This is the base of a seated robot's torso. It joins the torso's posts to the brackets that hold the legs, and rests on a seat cushion.

Positions are in mm: x backward from the hip axis, y from the middle.
- Six 20 mm square posts stand on it at x 98, 196 and 268, y ±120, each with an M6 thread in its end.
- Four upright hip brackets, 10 mm thick, stand on it at y ±40 and ±156. Their feet end at x 150 and have M5 threads at x 97, 117 and 137.
- Each leg can put 110 N m about the hip axis into one bracket.
- Two electrical units stand on top, with M4 screws at (166 and 268, -95 and -55) and (181 and 253, 75).
- Nothing may stand out below.
- Room: 370 mm between the seat's bolsters, and x up to 290.
- Two are needed a year.

The plate has to hold upright brackets square and stay smooth underneath. I cut it from 12 mm 6061-T6 by laser, then groove and drill it on the mill; two a year justify nothing more. It measures 199 × 332 mm, 19 mm clear of each bolster.

Each bracket stands in a groove 10.2 mm wide and 1.5 mm deep, which locates it before its screws go in. If a bracket tips about the plate's front edge at x 85, 110 N m pulls the farthest of its three M5 screws with about 1.5 kN, which is modest for that size.

The 12 mm thickness lets every head sink from below: 6.5 mm deep for M6, which leaves 5.5 mm of metal, and 5.5 mm for M5, which leaves 5 mm under the groove. The unit screws go into blind M4 threads 7 mm deep, so the cushion side stays closed there. An 80 × 80 mm window opens the middle.

The part in CadQuery (millimetres):

```python
"""Pelvis plate."""

import math
import cadquery as cq

LEG_Y = 98
CLEAR = {5: 5.5, 6: 6.6}
COUNTERBORE = {5: 10, 6: 11}
PITCH = {4: 0.7}


def grid(xs, ys):
    return [(x, y) for x in xs for y in ys]


def both(v):
    return (-v, v)


PELVIS_X = (85, 284)
PELVIS_HALF = 166
PELVIS_T = 12
POST_X = (98, 196, 268)
POST_Y = 120
BRACKET_T = 10
BRACKET_FOOT = (97, 117, 137)
GROOVE = 1.5
FOOT_L = 12
CHOPPER = (90, 20)  # length, screws
PRECHARGER = (60, 0)
CHOPPER_AT = (-75, -217)
PRECHARGER_AT = (75, -217)
DRIVE_L = 88
HUB_T = 9
SHIN_HALF = DRIVE_L / 2 + HUB_T


def tap_tool(m, depth):
    """Blind thread; the core hole goes three pitches further and ends in the drill's point."""
    r = (m - PITCH[m]) / 2
    end = depth + 3 * PITCH[m]
    return (
        cq.Workplane("XZ")
        .polyline([(0, 0), (m / 2, 0), (m / 2, -depth), (r, -depth), (r, -end), (0, -end - r * math.tan(math.radians(31)))])
        .close()
        .revolve(360, (0, 0), (0, 1))
        .val()
    )


def oblong(xs, ys, height, r):
    """A block on z = 0 with its upright edges rounded."""
    return (
        cq.Workplane("XY")
        .center(sum(xs) / 2, sum(ys) / 2)
        .rect(xs[1] - xs[0], ys[1] - ys[0])
        .extrude(height)
        .edges("|Z")
        .fillet(r)
    )


def foot_spots(unit, at):
    length, screws = unit
    spots = grid(both(screws) if screws else (0,), both((length + FOOT_L) / 2))
    return [(at[0] + u, at[1] + v) for u, v in spots]


POST_SPOTS = grid(POST_X, both(POST_Y))
BRACKET_Y = [side * LEG_Y + way * (SHIN_HALF + BRACKET_T / 2) for side in (-1, 1) for way in (-1, 1)]
PELVIS_UNITS = [(CHOPPER, CHOPPER_AT), (PRECHARGER, PRECHARGER_AT)]  # turned a quarter
UNIT_SPOTS = [(-y, x) for unit, at in PELVIS_UNITS for x, y in foot_spots(unit, at)]

plate = oblong(PELVIS_X, both(PELVIS_HALF), PELVIS_T, 4)
plate = plate.cut(oblong((165, 245), both(40), PELVIS_T, 10))

for y in BRACKET_Y:  # grooves that locate the hip brackets
    groove = oblong((PELVIS_X[0] - 10, 156), (y - BRACKET_T / 2 - 0.1, y + BRACKET_T / 2 + 0.1), GROOVE, 3.5)
    plate = plate.cut(groove.translate((0, 0, PELVIS_T - GROOVE)))

plate = (
    plate.faces("<Z")
    .workplane(origin=(0, 0, 0))
    .pushPoints(POST_SPOTS)
    .cboreHole(CLEAR[6], COUNTERBORE[6], 6.5)
)
plate = (
    plate.faces("<Z")
    .workplane(origin=(0, 0, 0))
    .pushPoints(grid(BRACKET_FOOT, BRACKET_Y))
    .cboreHole(CLEAR[5], COUNTERBORE[5], 5.5)
)

thread = tap_tool(4, 7)
for x, y in UNIT_SPOTS:
    plate = plate.cut(cq.Workplane(obj=thread).translate((x, y, PELVIS_T)))

result = plate
```
